This is the main beam of the trimmer's outer arm. The datum is the elbow pin; distances run along the boom.

- The beam's axis runs parallel to the boom, 145 mm to the back of the pin.
- Two cheek plates, 100 mm apart inside, grip its sides up to about 222 mm along.
- A closing plate covers the near end at 24 degrees from square. Its plane crosses the beam's axis at 14 mm and lies further along toward the back.
- A 124 x 104 mm end plate is joined on at 1,359 mm.
- A sheet cover for hoses fits over the back, with a flange on each side. Each flange has M4 screws at 256, 632.5 and 1,309 mm, 13 mm in from the beam's back face.

With the boom level, the load bends the beam with 1.65 kN·m where the cheeks end and twists it with 390 N·m. Allow double for bumps. It works outdoors. 150 a year.

Bending and twist together call for a closed section, and the cheeks fix its width at 100 mm. I take box tube 80 mm deep with a 4 mm wall, in S355.

Its section modulus, with the rounded corners, is 34 cm³, so 1.65 kN·m gives 48 MPa, or 97 MPa on bumps. The twist adds about 7 MPa of shear. A 60 mm deep tube would also be strong enough, but it would sag nearly twice as much and let the cutter bob.

The 4 mm wall gives the cover's M4 screws a thread one diameter deep. Six holes are tapped straight into the sides, three on each, so no nuts are needed inside a closed tube.

The near end is sawn at 24 degrees to meet its closing plate, and the far end is square for the end plate. Those two cuts and the threads are all the work on it. The six holes go right through the wall, so their screws are set in thread locker, which seals them. Welded shut at both ends and powder coated, the tube then keeps rain out.

The model, in build123d:

```python
"""Boom tube, along z. z = 0 is level with the elbow pin; x = 0 is the tube's own axis, 145 mm to the back of the pin, and +x points to the back."""

import math
from build123d import *

ARM_TUBE = (80, 100, 4)  # deep, wide, wall
DUCT_SCREW = 13
BOOM_DUCT = (240, 1325)
BOOM_START = 14
BOOM_END = 1359
BOOM_MITRE = 24


def upward(edges):
    face = Face(Wire(edges))
    return face if face.normal_at().Z > 0 else -face


def outline(*points):
    """A flat face through corners (x, y) or (x, y, radius)."""
    turns = []
    for k, point in enumerate(points):
        p, before, after = (Vector(q[0], q[1]) for q in (point, points[k - 1], points[(k + 1) % len(points)]))
        a, b, r = (before - p).normalized(), (after - p).normalized(), point[2] if len(point) > 2 else 0
        half = math.acos(max(-1, min(1, a.dot(b)))) / 2
        turns.append((p + a * r / math.tan(half), p + (a + b).normalized() * (r / math.sin(half) - r), p + b * r / math.tan(half)) if r else (p, None, p))
    return joined(turns)


def joined(turns):
    edges = []
    for k, (start, middle, end) in enumerate(turns):
        if middle is not None:
            edges.append(Edge.make_three_point_arc(start, middle, end))
        if (turns[(k + 1) % len(turns)][0] - end).length > 1e-6:
            edges.append(Edge.make_line(end, turns[(k + 1) % len(turns)][0]))
    return upward(edges)


def oblong(x0, x1, y0, y1, r=0):
    return outline((x0, y0, r), (x1, y0, r), (x1, y1, r), (x0, y1, r))


def centred(w, h, r=0, at=(0, 0)):
    return oblong(at[0] - w / 2, at[0] + w / 2, at[1] - h / 2, at[1] + h / 2, r)


def discs(spots, d):
    return Sketch([Pos(*p) * Face(Wire.make_circle(d / 2)) for p in spots])


def level(z):
    return Plane.XY.offset(z)


def box_section(w, h, wall):
    return Face(centred(w, h, 1.5 * wall).outer_wire(), [centred(w - 2 * wall, h - 2 * wall, wall / 2).outer_wire()])


ARM_DEEP, ARM_WIDE = ARM_TUBE[0] / 2, ARM_TUBE[1] / 2


def duct_screws(span):
    return [span[0] + 16, (span[0] + span[1]) / 2 - 150, span[1] - 16]


DUCT_SCREW_X = ARM_DEEP - DUCT_SCREW
MITRE = math.tan(math.radians(BOOM_MITRE))

with BuildPart() as boom:
    extrude(level(-20) * box_section(*ARM_TUBE), BOOM_END + 20)
    split(bisect_by=Plane((0, 0, BOOM_START), z_dir=(-MITRE, 0, 1)))
    extrude(Plane.XZ * discs([(DUCT_SCREW_X, z) for z in duct_screws(BOOM_DUCT)], 4), ARM_WIDE, both=True, mode=Mode.SUBTRACT)

result = boom.part
```
